An air filter mat, 324 x 99 x 10 mm, lies on the inner face of a steel cover under an outdoor cabinet, and one of these parts holds it down at each end, so 4,000 are needed a year. Two flat straps run the length of the mat, 6 mm wide and 62 mm apart between centres; they end 4 mm short of the mat's ends, their top faces are 10 mm above the cover, and this part carries them. The draught lifts the mat with no more than 5 N, once the cover is off, the mat is changed by hand without tools, and the opening above the cover ends 12 mm beyond the mat.

With only 5 N to hold, stiffness in handling decides the thickness, and 1 mm DC01 sheet is enough. Laser-cut and bent twice, it becomes a Z.

The foot points away from the mat and is 11 mm long, just inside the 12 mm available; it gives a flat face for welding to the cover. The upright stands at the mat's end and stops it from sliding. The tongue lies 10 mm above the cover and reaches 20 mm over the mat, so the mat's end is simply tucked under it.

The straps meet the underside of the tongue and lap it by 16 mm, enough for a spot weld. Over their outer edges they measure 68 mm, which sets the clip's width at 70 mm.

The part in build123d (millimetres):

```python
"""Filter clip. The mat's end is tucked under it"""

import math
from build123d import *

FILTER_T = 10
FILTER_GRIP = FILTER_T
CASE_T = 1
RIGHT = (1, 0, 0)
REAR = (0, 1, 0)
UP = (0, 0, 1)


def across(axis, at=0):
    """The sketch plane square to an axis. Its coordinates are y, z for X; x, z for Y; x, y for Z."""
    return {"X": Plane.YZ.offset(at), "Y": Plane.XZ.offset(-at), "Z": Plane.XY.offset(at)}[axis]


def outline(corners):
    """A face with straight sides through corners (u, v) or (u, v, radius)."""
    ends, edges = [], []
    for k, corner in enumerate(corners):
        here, radius = Vector(*corner[:2]), corner[2] if len(corner) > 2 else 0
        back, ahead = ((Vector(*corners[i % len(corners)][:2]) - here).normalized() for i in (k - 1, k + 1))
        half = math.radians(back.get_angle(ahead)) / 2
        ends.append([here + way * (radius / math.tan(half)) for way in (back, ahead)])
        if radius:
            crown = here + (back + ahead).normalized() * (radius / math.sin(half) - radius)
            edges.append(Edge.make_three_point_arc(ends[-1][0], crown, ends[-1][1]))
    edges += [Edge.make_line(a[1], b[0]) for a, b in zip(ends, ends[1:] + ends[:1]) if (a[1] - b[0]).length > 1e-6]
    face = Face(Wire(edges))
    return face if face.normal_at().Z > 0 else -face


def folded(path, t, radius=None):
    """The section of a sheet that lies to the left of path and is bent at each corner."""
    radius, near, far = radius or t, [], []
    points = [Vector(*p) for p in path]
    ways = [(b - a).normalized() for a, b in zip(points, points[1:])]
    for point, a, b in zip(points, ways[:1] + ways, ways + ways[-1:]):
        other = point + Vector(-a.Y - b.Y, a.X + b.X) * (t / (1 + a.dot(b)))
        turn = a.cross(b).Z
        radii = (0, 0) if abs(turn) < 1e-9 else (radius + t, radius) if turn > 0 else (radius, radius + t)
        near.append((point.X, point.Y, radii[0]))
        far.append((other.X, other.Y, radii[1]))
    return outline(near + far[::-1])


def about(size, middle=0):
    return middle - size / 2, middle + size / 2


def prism(sketch, axis, span, mode=Mode.ADD, taper=0):
    """Extrudes a sketch along an axis, from span[0] to span[1]."""
    way = Vector({"X": RIGHT, "Y": REAR, "Z": UP}[axis]) * math.copysign(1, span[1] - span[0])
    faces = [across(axis, span[0]) * face for face in sketch.faces()]
    faces, length = [f if f.normal_at().dot(way) > 0 else -f for f in faces], abs(span[1] - span[0])
    if taper:  # drafted upright, so that its sides stay planes and cones
        seat = Plane(faces[0]).location
        drafted = Solid.extrude_taper(seat.inverse() * faces[0], (0, 0, length), taper)
        add(seat * (drafted if drafted.center().Z > 0 else drafted.mirror(Plane.XY)), mode=mode)
    else:
        extrude(faces, amount=length, dir=way, mode=mode)


with BuildPart() as clip:
    prism(folded([(-20, FILTER_GRIP), (0, FILTER_GRIP), (0, 0), (11, 0)], CASE_T), "Y", about(70))

result = clip.part
```
